Inside a robot's chest two upright side plates carry the arms. This part ties them together near the top and carries the head. Quantity: 150 a year.

Datum is the head's turning axis and this part's top face. The plates' inner faces are at x = ±71 mm, and the plates are 100 mm deep, centred on the axis. Each has two M5 clearance holes, 35 mm ahead of the axis and 35 mm behind it, 5 mm below the datum face. The head's servo stands on top, from 10 mm ahead to 30 mm behind the axis. Two M3 screws from below hold it, on the axis and 20 mm behind. A neck cover is screwed on from below at x = ±52 mm, with 4.2 mm tapping screws.

Three cables of 3 to 3.5 mm, with their plugs, rise just ahead of the servo. Loaded arms stretched to both sides pull the plates apart with about 350 N here. The servo's torque is 4 N m.

A flat plate, 142 x 100 mm, fills the space between the side plates and squares them up. The screws enter its ends, so the thickness comes from the threads: 10 mm leaves 2.5 mm of metal on both sides of an M5. The pull of 350 N is small for the two screws at each end, whose threads are 12 mm deep.

I use 6061-T6 plate, which holds these threads well. Outline and cable opening are cut by laser, with 1 mm to spare at both ends. These are then milled square, to 142 mm, because a laser's edge in 10 mm aluminium is rough and can lean by a tenth or two, too much for faces that square up the side plates. All holes are drilled in a jig, including those in the ends. Brackets would need no end drilling, but they would add four pieces and their play.

The cable opening is 40 x 22 mm, centred 30 mm ahead of the axis. It passes plugs as well as cables, and leaves 9 mm of plate to the front edge and 9 mm to the servo. The servo and neck screws have plain clearance holes.

The model, in build123d:

```python
"""Upper shelf. Its underside lies on z = 0, so the brief's datum face is at z = 10; the front is toward -y."""

import math
from dataclasses import dataclass
from build123d import *

FRAME_X = 71
FRAME_T = 10
FRAME_W = 100
SHELF_SCREW_Y = 35
SERVO = (40, 21, 40)
SERVO_NOSE = 10
PANEL_PLAY = 0.5  # of what is set into a laser-cut opening
UP = (0, 0, 1)
PITCH = {2: .4, 2.5: .45, 3: .5, 4: .7, 5: .8, 6: 1, 8: 1.25, 10: 1.5}  # ISO 261, coarse
CLEAR = {2: 2.4, 2.5: 2.9, 3: 3.4, 4: 4.5, 5: 5.5, 6: 6.6, 8: 9, 10: 11}  # ISO 273, medium
CAP_HEAD = {2: 3.8, 2.5: 4.5, 3: 5.5, 4: 7, 5: 8.5, 6: 10, 8: 13, 10: 16}  # ISO 4762
FLAT_HEAD = 2.24  # ISO 10642, times the thread
FLUSH = 0.25  # how far a countersunk head lies under the face


@dataclass(frozen=True)
class Bore:
    """A drilled hole: its mouth, its direction, its size and the depth that has this size."""
    at: tuple
    along: tuple
    d: float
    depth: float
    kind: str = "drill"  # or "tap" or "ream"
    blind: bool = False
    sink: float = 0  # diameter of a 90 degree countersink
    recess: tuple = ()  # diameter and depth of a counterbore
    spare: float = 2.5  # pitches of drilled hole under a blind thread

    drill_d = property(lambda h: h.d - PITCH[h.d] if h.kind == "tap" else h.d - 0.2 * (h.kind == "ream"))
    drill_depth = property(lambda h: h.depth + h.blind * (h.spare * PITCH[h.d] if h.kind == "tap" else 0.5 * (h.kind == "ream")))
    point = property(lambda h: h.drill_d / 2 / math.tan(math.radians(59)))


def clear(at, along, thread, depth, sunk=False, recess=0):
    return Bore(tuple(at), tuple(along), CLEAR[thread], depth, sink=(FLAT_HEAD * thread + 2 * FLUSH) * sunk, recess=(CAP_HEAD[thread] + 1, recess) if recess else ())


def tapped(at, along, thread, depth, blind=True):
    return Bore(tuple(at), tuple(along), thread, depth, "tap", blind)


def every(holes):
    """The holes of a piece that lists them by their purpose."""
    return [h for some in holes.values() for h in some]


def spun(outline):
    """The solid of an (r, z) outline about z."""
    return Solid.revolve(Face(Wire.make_polygon([(r, 0, z) for r, z in outline])), 360, Axis.Z)


def drill(holes):
    """Cuts holes in the part that is being built; a blind one ends in the drill's point."""
    tools = []
    for h in holes:
        r, core = h.d / 2, h.drill_d / 2
        mouth = [(h.sink / 2, -0.3), (h.sink / 2, 0), (r, h.sink / 2 - r)] if h.sink else [(r, -0.3)]
        if h.recess:
            mouth = [(h.recess[0] / 2, -0.3), (h.recess[0] / 2, h.recess[1]), (r, h.recess[1])]
        below = [(core, h.depth), (core, h.drill_depth)] * (h.kind != "drill") + [(0, h.drill_depth + h.point)]
        end = [(r, h.depth), *below] if h.blind else [(r, h.depth + 0.5), (0, h.depth + 0.5)]
        tools.append(Plane(h.at, z_dir=h.along) * spun([(0, -0.3), *mouth, *end]))
    add(tools, mode=Mode.SUBTRACT)


def both(points):
    """Points and their mirror images in x."""
    return [(side * x, *rest) for x, *rest in points for side in (-1, 1)]


NECK_BOSS_X = 52
HUB_BOX_Y = -22
HUB_BOX_SCREWS = both([(27, 0)])
HEAD_SUPPLY_AT = (-15, 25)
HEAD_SUPPLY_SCREWS = both([(18, 0)])
WAIST_SOCKET = (36, 16, 16)
WAIST_SOCKET_AT = (35, 28)
WAIST_SOCKET_SCREWS = both([(23.5, 0)])
YAW_SCREWS = [(0, 0), (0, SERVO[0] - 2 * SERVO_NOSE)]


def shelf_outline(top):
    with BuildSketch() as shelf:
        Rectangle(2 * FRAME_X, FRAME_W)
        if top:
            with Locations((0, -30)):
                SlotOverall(40, 22, mode=Mode.SUBTRACT)  # for cables
        else:
            with Locations(WAIST_SOCKET_AT):
                RectangleRounded(WAIST_SOCKET[0] + PANEL_PLAY, WAIST_SOCKET[1] + PANEL_PLAY, 3, mode=Mode.SUBTRACT)
    return shelf.sketch


def shelf_holes(top):
    ends = [tapped((side * FRAME_X, y, FRAME_T / 2), (-side, 0, 0), 5, 12) for side in (-1, 1) for y in (-SHELF_SCREW_Y, SHELF_SCREW_Y)]
    if top:
        return {"ends": ends, "servo": [clear((x, y, 0), UP, 3, FRAME_T) for x, y in YAW_SCREWS], "neck": [clear((x, 0, 0), UP, 4, FRAME_T) for x, in both([(NECK_BOSS_X,)])]}
    return {"ends": ends, "hub": [clear((x, y + HUB_BOX_Y, 0), UP, 3, FRAME_T) for x, y in HUB_BOX_SCREWS],
            "supply": [clear((x + HEAD_SUPPLY_AT[0], y + HEAD_SUPPLY_AT[1], 0), UP, 3, FRAME_T) for x, y in HEAD_SUPPLY_SCREWS],
            "socket": [tapped((x + WAIST_SOCKET_AT[0], y + WAIST_SOCKET_AT[1], 0), UP, 3, FRAME_T, False) for x, y in WAIST_SOCKET_SCREWS]}


top = True
outline = shelf_outline(top)
thickness = FRAME_T
holes = every(shelf_holes(top))

with BuildPart() as plate:
    extrude(outline, amount=thickness, dir=UP)
    if holes:
        drill(holes)

result = plate.part
```
